Positions are in mm from the midpoint of a quadcopter's four motors, x to the side and y aft.
- Job: lower jaw of the clamp on four 5 mm thick arms, and floor under the camera cage at the nose.
- M3 screws rise through it at (±25.8, −40), (±25.8, 2), (±15.25, −39.25), (±15.25, −8.75), (±14.8, −50.5) and (±14.4, 4.3).
- The front arms leave 22° forward of sideways, the rear ones 49° aft. Each brings up to 1.5 N m at the clamp's edge.
- Two cage feet, 5.2 wide at x = ±14.8, stand on it behind y = −100.7, with one M3 screw each at y = −95.5. Ahead of that line the cage hangs lower.
- A circuit board above needs air through the gap between the arms' ends, about ±10 around (0, −24).
- From the arms' underside to the ground is 5.5, including screw heads 1.65 high.
- 1,000 a year, flown outdoors in dry weather.

The plate must press on four arms and reach forward to the cage, all within a few millimetres of the ground. I rout it from 2.5 mm phenolic laminate, which leaves 1.35 mm under the screw heads.

Lobes follow each arm out to about x = 33, because every millimetre of support shortens the arm's free length. Between the front and rear arms the edge draws in to x = 23, where there is nothing to clamp.

A neck about 31 mm wide runs forward to the cage feet. Its front edge stops at y = −99.5 on both sides, so that the lower part of the cage can hang in front of it.

The screw holes are 3.3 mm: this plate only clamps and need not locate the arms. An eight-sided window, 16 × 18 mm, sits over the gap between the arms' ends and lets air up to the board. Its corners have a radius of 1.5 mm, which a 2 mm cutter can follow.

The model, in build123d:

```python
"""Bottom plate."""

import math
from build123d import *

PLATE_T = 2.5
M2_CLEAR = 2.3
M3_CLEAR = 3.3
STACK_Y, STACK_PITCH = -24, 30.5  # standard 30.5 mm flight stack
STACK_HOLES = [(STACK_PITCH / 2, STACK_Y + s * STACK_PITCH / 2) for s in (-1, 1)]
ARM_HOLES = [(25.8, -40), (25.8, 2)]
MID_POST = (14.4, 4.3)
CAGE_X = 14.8
CAGE_LEG = (CAGE_X, -50.5)
CAGE_CHIN = (CAGE_X, -95.5)
SPARE_HOLE = (7.4, -63.2)
CLAMP_EDGE = [(21.5, -50.3, 8), (28.6, -48.4, 1), (33.2, -37.3, 1), (23, -30.5, 4), (23, -17.5, 5), (33.5, 0.2, 1), (23.8, 8.8, 3)]
BOTTOM_EDGE = [(5, -102.5, 3), (9, -99.5, 2), (17.8, -99.5, 1.5), (17.8, -82, 1.5), (15.3, -79, 2), (16, -58, 8), *CLAMP_EDGE, (9, 8.8, 2), (5, 5, 2)]
STACK_VENT = [(2, -33, 1.5), (8, -27, 1.5), (8, -21, 1.5), (2, -15, 1.5)]


def rounded(corners, plane=Plane.XY):
    """A polygon whose corners (x, y, radius) are filleted."""
    points, arcs = [Vector(*c[:2]) for c in corners], []
    for k, (p, corner) in enumerate(zip(points, corners)):
        back, ahead = (points[k - 1] - p).normalized(), (points[(k + 1) % len(points)] - p).normalized()
        radius, half = corner[2] if len(corner) > 2 else 0, math.radians(back.get_angle(ahead)) / 2
        if radius and half < 1.565:
            leg = radius / math.tan(half)
            arcs.append((p + back * leg, p + (back + ahead).normalized() * (radius / math.sin(half) - radius), p + ahead * leg))
        else:
            arcs.append((p,))
    edges = []
    for before, arc, p, q in zip(arcs[-1:] + arcs, arcs, points[-1:] + points, points):
        assert (arc[0] - before[-1]).dot(q - p) > 0, f"the fillets at {p} and {q} overlap"
        edges += [Edge.make_line(before[-1], arc[0])] + [Edge.make_three_point_arc(*arc) for _ in arc[2:]]
    with BuildSketch(plane) as sketch:
        add(Face(Wire(edges)))
    return sketch.sketch


def both(half):
    """The left half's points, followed by their mirror images."""
    return [*half, *[(-p[0], *p[1:]) for p in reversed(half) if p[0]]]


def plate(edge, thickness, windows, holes):
    with BuildPart() as part:
        extrude(rounded(both(edge)), thickness)
        for window in windows:
            extrude(rounded(window), thickness, mode=Mode.SUBTRACT)
        for diameter, places in holes.items():
            with Locations(*both(places)):
                Hole(diameter / 2)
    return part.part


holes = {M3_CLEAR: [*STACK_HOLES, *ARM_HOLES, MID_POST, CAGE_LEG, CAGE_CHIN], M2_CLEAR: [SPARE_HOLE]}

result = plate(BOTTOM_EDGE, PLATE_T, [both(STACK_VENT)], holes)
```
